- Folds one drive pawl of a recoil starter after each pull. Two per starter, 400,000 a year.
- Datum: the pawl's pivot and its upper face.
- Boss above the pawl: 7.5 to 7.6 mm across; free height above the pawl 3 mm.
- Fixed rest for one end: the reel's round hub, 20.4 mm across, its axis 16.5 mm from the pivot.
- Pawl: 3 mm thick. Its back edge starts 5 mm along the pawl and 1 mm to the side of the pivot, and ends at 12.2 and 2.7 mm. The other end must push there, between 5.9 mm from the pivot, where the pawl's round eye ends, and 7.3 mm, where the reel's abutment meets the back of the swung-out pawl.
- Folded pawl: its tail rests inside the reel's ring, 47 mm in bore about the hub's axis. The tail is 4.2 mm wide; its round end is centred 10 mm behind the pivot and 1 mm towards the back edge's side. The pawl then points 100° clockwise, seen from above, from the line that runs from the hub's axis out through the pivot.
- Motion: the pawl swings 32° against the spring at each start, for 10,000 starts.
- Only a light force is wanted, as the user's pull works against it.
- Damp, dusty air; no coating that could flake.

The boss invites a torsion spring wound round it. Stainless 301 wire needs no coating, and 0.45 mm keeps the force light.

The fitted coil's mean diameter is 8.6 mm, so its inside clears the boss by about 0.3 mm all round. About four turns at 0.55 mm pitch stand 2.6 mm high, within the 3 mm available.

Four turns also keep the stress low. The 32° swing bends about 114 mm of wire, which adds 190,000 × 0.56 × 0.45 / (2 × 114) = 210 MPa.

The program draws the spring's free shape, not the one in which it sits with the pawl folded. Wound to that fitted shape, it would not press there at all. Only the friction plate's peg beside the tail would then keep the pawl in, with 0.45 mm of play, or about 3°, and the shaking engine could rattle it there. So the free shape has 45° less turn between the ends, and a mean diameter of 8.9 mm, which closes to 8.6 mm when fitted. The spring then holds the folded pawl with about 2.6 N mm, or 0.4 N at the hook. This preload takes 190,000 × 0.785 × 0.45 / (2 × 114) = 294 MPa, so the wire sees 504 MPa with the pawl swung out, about a quarter of its strength.

One end is a straight tail, 10 mm long, lying against the hub. The other leaves the coil along a tangent, then bends down 90° behind the pawl's back, some 6.7 mm from the pivot. This hook reaches 2.7 mm down, almost the pawl's full thickness, so it cannot easily ride up over the edge.

The part in CadQuery (millimetres):

```python
"""Pawl spring. Round the pawl's boss, on the pawl's top: the tail bears on the reel's hub, the hook on the pawl's back. Drawn in its free shape; the folded pawl winds it up by the preload."""

from math import acos, atan2, degrees, sqrt
import cadquery as cq

HUB_D = 20.4
RING_IN_R = 23.5
PIVOT_R = 16.5
PAWL_BACK = [(5, 1), (12.2, 2.7)]
PAWL_TAIL, TAIL_W = [(-2.5, 2.8), (-10, 1)], 4.2
WIRE_D, WIRE_BEND, WIRE_DROP, COIL_R, COIL_PITCH, COIL_TURNS = 0.45, 1, 1.9, 4.3, 0.55, 5
WIRE_HOOK_X, WIRE_TAIL = 6.6, 10
PRELOAD = 45  # degrees from the free shape to the fitted one, whose mean radius is COIL_R


def corner(a, b, c):
    """The angle of a triangle between its sides a and b."""
    return degrees(acos((a ** 2 + b ** 2 - c ** 2) / (2 * a * b)))


TAIL = cq.Vector(*PAWL_TAIL[1])
FOLDED = 180 - corner(PIVOT_R, TAIL.Length, RING_IN_R + 0.1 - TAIL_W / 2) - degrees(atan2(TAIL.y, TAIL.x))  # the tail rests on the reel's ring
BACK_WAY = (cq.Vector(*PAWL_BACK[1]) - cq.Vector(*PAWL_BACK[0])).normalized()
WIRE_HOOK = cq.Vector(*PAWL_BACK[0]) + BACK_WAY * (WIRE_HOOK_X - PAWL_BACK[0][0]) + cq.Vector(-BACK_WAY.y, BACK_WAY.x) * (WIRE_D / 2)
WIRE_LEG = sqrt(WIRE_HOOK.Length ** 2 - COIL_R ** 2)
WIRE_AT = 180 + degrees(acos((COIL_R + (HUB_D + WIRE_D) / 2 - 0.1) / PIVOT_R))  # the spring's tail lies against the hub
FITTED_ARC = 360 * COIL_TURNS + FOLDED - WIRE_AT + degrees(atan2(WIRE_HOOK.y, WIRE_HOOK.x) - atan2(WIRE_LEG, COIL_R))
COIL_ARC = FITTED_ARC - PRELOAD
FREE_R = COIL_R * FITTED_ARC / COIL_ARC  # the same length of wire in less turn
COIL_H = COIL_PITCH * COIL_ARC / 360
WIRE_START = cq.Vector(FREE_R, -WIRE_TAIL, COIL_H + WIRE_D / 2)

arcs = 4 * COIL_TURNS
arc = cq.Wire.makeHelix(
    COIL_PITCH, COIL_H / arcs, FREE_R, cq.Vector(0, 0, WIRE_START.z), cq.Vector(0, 0, -1), lefthand=True
).Edges()[0]
coil = [
    arc.rotate(cq.Vector(0, 0, 0), cq.Vector(0, 0, 1), 180 + k * COIL_ARC / arcs).translate(cq.Vector(0, 0, -k * COIL_H / arcs))
    for k in range(arcs)
]

start, start_way = coil[0].positionAt(0), coil[0].tangentAt(0)
end, end_way = coil[-1].positionAt(1), coil[-1].tangentAt(1)
tail_end = start - start_way * WIRE_TAIL
tail = cq.Edge.makeLine(tail_end, start)
knee = end + end_way * WIRE_LEG
hook = cq.Wire.makePolygon([end, knee, knee - cq.Vector(0, 0, WIRE_BEND + WIRE_DROP)]).fillet(WIRE_BEND)
path = cq.Wire.assembleEdges([tail, *coil, *hook.Edges()])

result = (
    cq.Workplane(cq.Plane(tail_end, normal=start_way))
    .circle(WIRE_D / 2)
    .sweep(path, transition="transformed", clean=False)
)
```
